Please design the piece that holds a small robot's front ball castor under its chassis. The castor is bought: a cup 18 mm across and 9.5 high, above a rim 22 across. Its ball touches the floor 6.5 mm below the face on which the rim seats. The chassis offers a flat underside 17 mm above the floor, with two 3.4 mm holes 33 mm apart. Taking the castor's axis as datum, the holes lie 5 mm behind it, and the flat runs from 2 mm ahead of the axis to 11 mm behind it. Sensor strips pass on both sides, 24 mm from the axis. The ball carries 2 N, and takes a rearward push of about 2 N at mat edges. It stays at room temperature indoors. We build 300 robots a year, with one castor each.

The height is fixed first: 17 less 6.5 leaves 10.5 mm between the chassis and the rim's seat. The loads are a few newtons and the place is cool, so printed PLA is enough, and 300 a year would not repay a mould.

The body is 26 × 22 mm, so the 22 mm rim seats across its full length. The bore is 18.2 mm, which leaves 0.1 mm all round the cup for glue, and it goes right through, so the 9.5 mm cup has 1 mm to spare above. A 0.4 mm chamfer leads the cup in. Two ears, 3 mm thick and 10 wide, carry the screw holes and sit flush with the top. They end 21.5 mm from the axis, clear of the strips. The block prints with the ears on the bed, so it needs no support, and 70 layers of 0.15 mm make the height exactly.

The part in CadQuery (millimetres):

```python
"""Castor block. The castor's rim seats on z = 0, ahead of the two screws."""

import cadquery as cq

M3_CLEAR = 3.4
CHASSIS_Z = 17
LEAD_IN = 0.4
CASTOR_CUP = (18, 9.5)
CASTOR_OUT = 6.5
BLOCK_W, BLOCK_H, BLOCK_R = 26, CHASSIS_Z - CASTOR_OUT, 2
CASTOR_Y, CASTOR_SCREW_Y, CASTOR_SPAN, BLOCK_L, BLOCK_EAR, GLUE_GAP = 6, 11, 33, 22, (10, 3), 0.1
PIN_PITCH = 2.54


def row(count, pitch=PIN_PITCH):
    """Evenly spaced places along x, centred; here those of the two screw holes."""
    return [((i - (count - 1) / 2) * pitch, 0) for i in range(count)]


ear_w, ear_t = BLOCK_EAR
ears = (
    cq.Workplane("XY", origin=(0, CASTOR_SCREW_Y - CASTOR_Y, BLOCK_H))
    .slot2D(CASTOR_SPAN + ear_w, ear_w)
    .pushPoints(row(2, CASTOR_SPAN))
    .circle(M3_CLEAR / 2)
    .extrude(-ear_t)
)
block = (
    cq.Workplane("XY")
    .box(BLOCK_W, BLOCK_L, BLOCK_H, centered=(True, True, False))
    .edges("|Z")
    .fillet(BLOCK_R)
    .union(ears)
    .faces(">Z")
    .workplane(origin=(0, 0, BLOCK_H))
    .hole(CASTOR_CUP[0] + 2 * GLUE_GAP)  # ball castor 12, cup 18
    .faces("<Z")
    .edges(cq.selectors.RadiusNthSelector(-1))
    .chamfer(LEAD_IN)
)

result = block
```
